- Side wall of a tracked robot's welded hull; it carries the drive and all running gear of one track. 20 a year, left and right.
- Datum: ground level below the hull's middle; (forward, up) in mm.
- Belly sheet: underside at 100 from −400 to 400, rising to 158 near both ends.
- Covers: the top one's underside is at 324. The 2 mm end covers' outer faces run from (−285, 328) to (−503, 212) and from (400, 328) to (500, 228), then straight down to 158.
- Gearbox at (−395, 200): 65 pilot, four M8 on an 85 circle at 45°.
- Crank pins M16 at −190, −130, 170 and 230; stop pins M12 at −240, −80, 120 and 280; all 140 up.
- M8 at (−22, 235), (62, 235), (379, 200), (463, 200), (−270, 180), (20, 145) and (300, 240).
- Tapped bars behind the wall take the pins' threads; the cranks' bars stand on the belly.
- Loads: 1,500 N at one wheel, 104 mm outside the wall; 60 N m from the gearbox.
- Outdoors, wet.

The wall has to hold many parts in line, but it needs no threads of its own. It can therefore be a flat plate with plain through holes, laser-cut in one go. With no bends and no countersinks, the same plate serves left and right.

I take 5 mm S355, which welds well to the belly. The gearbox's 60 N m puts 60 / (4 × 0.0425) = 353 N on each M8, or 9 MPa on the hole's edge. The wheel's leverage goes through the bars into the belly, so the plate need not carry it alone.

Holes are 65.4 for the pilot, 9 for M8, 16.5 for M16 and 12.2 for M12. The stop pins get the closest holes, because their place sets the cranks' swing.

The outline stays 2 mm inside the end covers' outer faces, so that they lie on its edge. Its two upper end corners are rounded to 6 mm, which clears the covers' bends. The lower edge stands 1 mm below the belly.

The part in FreeCAD (millimetres):

```python
"""Hull side. Drawn in the vehicle's (y, z); one plate serves both sides."""

import FreeCAD as App
import Part
from FreeCAD import Vector
from math import atan2, cos, radians, sin, tan

CLEAR = {2.5: 2.9, 3: 3.4, 4: 4.5, 5: 5.5, 6: 6.6, 8: 9, 10: 11, 12: 12.2, 16: 16.5}
HULL_WALL = 5
TOP_T = 4
COVER_T = 2
BELLY_Z, HULL_TOP, CHIN_Z = 100, 328, 158
TOP_REAR, TOP_FRONT, TAIL_Y, NOSE_Y = -285, 400, -503, 500
BELLY_REAR, BELLY_FRONT = -400, 400
REAR_SLOPE, FRONT_SLOPE = 28, 45
POSTS = [(-270, 180), (20, 145), (300, 240)]
SPROCKET_Y, IDLER_Y, END_Z, END_R = -395, 421, 200, 90
WHEEL_R = 55
ROLLER = (20, END_Z + END_R - WHEEL_R)
PAIRS = (-160, 200)
PIVOT_OFF = 30
PIVOT_Z = 140
STOP_R = 50
BLOCK_BOLT = 42
GEAR_PILOT = 65
GEAR_BOLT_R = 42.5


def polar(r, angle):
    return r * cos(radians(angle)), r * sin(radians(angle))


def bolt_circle(r, count):
    """Evenly spaced places, the first half a pitch from x."""
    return [polar(r, 180 / count + 360 * k / count) for k in range(count)]


def outline(corners):
    """A face from its corners; a third number rounds that corner."""
    points = [Vector(c[0], c[1], 0) for c in corners]
    bends = []
    for i, (p, (x, y, *radius)) in enumerate(zip(points, corners)):
        if not radius:
            bends.append([p])
            continue
        r = radius[0]
        u = (points[i - 1] - p).normalize()
        v = (points[(i + 1) % len(points)] - p).normalize()
        half = u.getAngle(v) / 2
        middle = p + (u + v).normalize() * (r / sin(half) - r)
        bends.append([p + u * (r / tan(half)), middle, p + v * (r / tan(half))])
    edges = []
    for bend, following in zip(bends, bends[1:] + bends[:1]):
        if len(bend) == 3:
            edges.append(Part.Arc(*bend).toShape())
        edges.append(Part.LineSegment(bend[-1], following[0]).toShape())
    return Part.Face(Part.Wire(edges))


def inset(path, t):
    """The line that runs t to the right of a path."""
    ways = [atan2(b[1] - a[1], b[0] - a[0]) for a, b in zip(path, path[1:])]
    normals = [(sin(w), -cos(w)) for w in ways]
    pairs = zip([normals[0], *normals], [*normals, normals[-1]])
    return [(p[0] + t * (m[0] + n[0]) / (1 + m[0] * n[0] + m[1] * n[1]), p[1] + t * (m[1] + n[1]) / (1 + m[0] * n[0] + m[1] * n[1])) for p, (m, n) in zip(path, pairs)]


def drill(spots, d):
    """Cylinders for holes through the plate."""
    return [Part.makeCylinder(d / 2, HULL_WALL, Vector(x, y, 0)) for x, y in spots]


TAIL_Z = HULL_TOP - (TOP_REAR - TAIL_Y) * tan(radians(REAR_SLOPE))
NOSE_Z = HULL_TOP - (NOSE_Y - TOP_FRONT) * tan(radians(FRONT_SLOPE))
PIVOTS = [(y + way * PIVOT_OFF, PIVOT_Z, way) for y in PAIRS for way in (-1, 1)]
STOP_PINS = [(y + way * STOP_R, z) for y, z, way in PIVOTS]
SLIDE_SCREWS = [(y + s * BLOCK_BOLT, z) for y, z in (ROLLER, (IDLER_Y, END_Z)) for s in (-1, 1)]

tail = inset([(TAIL_Y, CHIN_Z), (TAIL_Y, TAIL_Z), (TOP_REAR, HULL_TOP)], COVER_T)
nose = inset([(TOP_FRONT, HULL_TOP), (NOSE_Y, NOSE_Z), (NOSE_Y, CHIN_Z)], COVER_T)
top = HULL_TOP - TOP_T
rear_top = (tail[2][0] - (tail[2][1] - top) / tan(radians(REAR_SLOPE)), top)
front_top = (nose[0][0] + (nose[0][1] - top) / tan(radians(FRONT_SLOPE)), top)

part = outline([tail[0], (*tail[1], 6), rear_top, front_top, (*nose[1], 6), nose[2], (BELLY_FRONT, BELLY_Z - 1), (BELLY_REAR, BELLY_Z - 1)]).extrude(Vector(0, 0, HULL_WALL))
holes = drill([(SPROCKET_Y, END_Z)], GEAR_PILOT + 0.4)
holes += drill([(SPROCKET_Y + y, END_Z + z) for y, z in bolt_circle(GEAR_BOLT_R, 4)] + POSTS, CLEAR[8])
holes += drill([p[:2] for p in PIVOTS], CLEAR[16])
holes += drill(STOP_PINS, CLEAR[12])
holes += drill(SLIDE_SCREWS, CLEAR[8])

result = part.cut(Part.makeCompound(holes))
Part.show(result)
```
